In a robot's flipper drive a gear slips when the flippers land hard. This hub ties the gear to the shaft. Positions in mm along the shaft, from the robot's middle.

- Shaft: 20 diameter, key 6 × 6 from 8.5 to 64.5, standing 2.5 proud. The hub must not creep along it.
- Ball bearing 35 × 55 × 10, from 34 to 44; the hub turns in it and takes its shoulder.
- Gear with a bronze-lined inner cone, 61 diameter at 46, narrowing to 57.7 at 50.5.
- Pressure plate from 51.5 to 56.5, sliding on a hexagon 31 across flats.
- Disc spring, bore 30.5, seated at 56.5, then an M30 × 1 ring nut ending at 65.
- Slip torque 145 Nm; spring force up to 13 kN. Greased.
- 60 a year.

Everything here shares one axis, so the hub is turned: bearing seat, cone and thread run true to the bore. It is 42CrMo4, because the cone rubs on bronze and the thread is thin.

The key takes all the slip torque. 145 / 0.010 = 14.5 kN on 50 × 2.5 mm is 116 MPa, so I let the hub run the key's full length, 57 mm.

A 61 mm flange backs the cone, and a 40 mm step beside it meets only the bearing's inner ring. Beyond the cone come flats at 30.9 mm for the pressure plate, an undercut and the M30 × 1 thread. The undercut is the weak place: 28.6 mm outside, with bore and keyway taken off, leaves about 310 mm². At 13 kN that is 42 MPa.

An M5 grub screw opposite the key, on the free end past the bearing, stops the hub from creeping.

CAD program (OpenSCAD, mm):

```openscad
// Clutch hub.

$fn = 96;
eps = 0.01;

BULKHEAD_OUT = 44;
CLUTCH_BEARING = [35, 55, 10];  // 6907
SLIP = 0.04;
BOND = 0.1;
TIGHT = 0.012;
GEAR_KEY = [6, 6, 3.5];
GEAR_IN = 46;
CLUTCH_IN = 8;
CLUTCH_OUT = 65;
CLUTCH_D = 61;
CLUTCH_HEX = 31;
CLUTCH_THREAD = 30;
CONE_ANGLE = 20;
CONE_LENGTH = 4.5;
CONE_GAP = 1;
FLIPPER_SHAFT_D = 20;

GEAR_SCREW_D = 5;
GEAR_SCREW_Z = CLUTCH_IN + 12;
GEAR_SCREW_SEAT = (FLIPPER_SHAFT_D + 2 * 8 - SLIP) / 2;

CLUTCH_LAND = CLUTCH_BEARING[0];
CONE_REACH = CONE_LENGTH + CONE_GAP / 2;
CONE_WAIST = GEAR_IN + CONE_REACH;
CONE_SMALL_D = CLUTCH_D - 2 * CONE_LENGTH * tan(CONE_ANGLE);
CLUTCH_FACE = CONE_WAIST - CONE_GAP / 2;
SPRING_SEAT = CONE_WAIST + CONE_REACH + 0.5;
CLUTCH_FLATS = [CLUTCH_FACE + 0.2, SPRING_SEAT - 0.5];
CLUTCH_RELIEF = SPRING_SEAT + 1.5;

bore_d = FLIPPER_SHAFT_D + SLIP;
journal = CLUTCH_LAND + TIGHT;
seat_from = BULKHEAD_OUT - CLUTCH_BEARING[2];
flange = BULKHEAD_OUT + 0.5;

function toward(a, b, distance) = a + (b - a) / norm(b - a) * distance;

// Revolves a closed profile of [diameter, z] or [diameter, z, chamfer].
module turned(profile) {
    n = len(profile);
    corners = [for (p = profile) [p[0] / 2, p[1]]];
    rotate_extrude()
        polygon([
            for (k = [0 : n - 1])
                for (point = len(profile[k]) == 3
                        ? [for (j = [k + n - 1, k + 1]) toward(corners[k], corners[j % n], profile[k][2])]
                        : [corners[k]])
                    point
        ]);
}

// Mills a hexagon on a round.
module flats(across, z0, z1) {
    translate([0, 0, z0])
        linear_extrude(z1 - z0)
            difference() {
                circle(across);
                circle(across / sqrt(3), $fn = 6);
            }
}

function keyway_top(shaft, key) = shaft / 2 + key[1] - key[2] + 0.3;

module keyway(shaft, key, z0, z1) {
    translate([0, -key[0] / 2, z0 - eps])
        cube([keyway_top(shaft, key), key[0], z1 - z0 + 2 * eps]);
}

difference() {
    turned([
        [bore_d, CLUTCH_IN, 0.5],
        [CLUTCH_LAND - 1, CLUTCH_IN, 0.5],
        [CLUTCH_LAND - 1, seat_from - 1],
        [journal, seat_from],
        [journal, BULKHEAD_OUT],
        [40, BULKHEAD_OUT],
        [40, flange],
        [CLUTCH_D, flange],
        [CLUTCH_D, GEAR_IN],
        [CONE_SMALL_D, CLUTCH_FACE],
        [CLUTCH_LAND - SLIP, CLUTCH_FACE],
        [CLUTCH_LAND - SLIP, CLUTCH_FLATS[1], 0.3],
        [CLUTCH_THREAD - 1.4, CLUTCH_FLATS[1]],
        [CLUTCH_THREAD - 1.4, CLUTCH_RELIEF],
        [CLUTCH_THREAD, CLUTCH_RELIEF],
        [CLUTCH_THREAD, CLUTCH_OUT, 0.5],
        [bore_d, CLUTCH_OUT, 0.5]
    ]);
    flats(CLUTCH_HEX - BOND, CLUTCH_FLATS[0], CLUTCH_FLATS[1] + eps);
    keyway(FLIPPER_SHAFT_D, GEAR_KEY, CLUTCH_IN, CLUTCH_OUT);
    translate([0, 0, GEAR_SCREW_Z])
        rotate([0, -90, 0])
            translate([0, 0, GEAR_SCREW_SEAT - 10])
                cylinder(d = GEAR_SCREW_D, h = 11);
}
```
